The moving contact of a vacuum interrupter sits on a copper stem, sealed by a thin metal bellows that must never be twisted. This part leads the stem straight and keeps it from turning.

- Datum: the end cap's outer face and the stem's axis; inward is positive.
- Stem: 19.95 mm in diameter, with two flats 17.9 mm apart. With the contacts open, the flats run from −14.5 to +39 mm.
- It moves 9 mm inward to close, 10,000 times, without grease.
- The cap has a 24 mm hole and a flat face about 60 mm across. The part is held there once the interrupter is sealed.
- Behind the hole lies the bellows, 26 mm inside. The stem widens to 26 mm at +43 mm when open.
- A clamp on the stem comes within 5.5 mm of the cap when closed.
- Surroundings: dry insulating gas, also inside the bellows.
- Three per breaker, 4,500 a year.

A guide as thin as the cap would let the stem tilt, so this one reaches 36 mm into the bellows. With its 3 mm flange it holds the stem over 39 mm, about two diameters. The play of 0.1 mm then allows a tilt of only 0.15°.

The bellows' inside holds gas, not vacuum, so a plastic may be used there. Glass-filled nylon is stiff and runs dry on copper. It is moulded with a tapered hole, which a broach then makes straight: 20.05 mm round, with flats 18 mm apart. On the stem's 17.9 mm flats that permits about 0.7° of turn each way.

Outside, the tube tapers from 23.9 to 23.2 mm. It fits the cap's 24 mm hole, stays 1 mm off the bellows and draws from the mould. It ends 7 mm before the stem's wider part. The 44 mm flange gives about 1,000 mm² for glue, and leaves the clamp 2.5 mm.

The model, in FreeCAD:

```python
"""Stem guide. It reaches far into the bellows, and guides the stem over two diameters."""

import math

import FreeCAD as App
import Part
from FreeCAD import Vector

RUN = 0.05
CAP_HOLE = 24
STEM_D = 20
STEM_FLAT = 9
GUIDE_D = 44
GUIDE_T = 3
GUIDE_L = 36


def double_d(d, flats):
    y = flats / 2
    x = math.sqrt((d / 2) ** 2 - y ** 2)
    return Part.Face(Part.Wire([
        Part.Arc(Vector(x, -y, 0), Vector(d / 2, 0, 0), Vector(x, y, 0)).toShape(),
        Part.makeLine(Vector(x, y, 0), Vector(-x, y, 0)),
        Part.Arc(Vector(-x, y, 0), Vector(-d / 2, 0, 0), Vector(-x, -y, 0)).toShape(),
        Part.makeLine(Vector(-x, -y, 0), Vector(x, -y, 0)),
    ]))


r = CAP_HOLE / 2 - RUN
rim = GUIDE_D / 2
rounding = 0.5
bend = rounding * (1 - math.sqrt(0.5))

start = Vector(rim - rounding, 0, -GUIDE_T)
end = Vector(rim, 0, -GUIDE_T + rounding)
corner = Part.Arc(start, Vector(rim - bend, 0, -GUIDE_T + bend), end).toShape()
sides = Part.makePolygon([
    end,
    Vector(rim, 0, 0),
    Vector(r, 0, 0),
    Vector(r - 0.35, 0, GUIDE_L),
    Vector(0, 0, GUIDE_L),
    Vector(0, 0, -GUIDE_T),
    start,
])
profile = Part.Face(Part.Wire([corner] + sides.Edges))
guide = profile.revolve(Vector(0, 0, 0), Vector(0, 0, 1), 360)

stem = double_d(STEM_D + RUN, 2 * STEM_FLAT).translated(Vector(0, 0, -GUIDE_L))
guide = guide.cut(stem.extrude(Vector(0, 0, 2 * GUIDE_L)))

result = guide.removeSplitter()
Part.show(result)
```
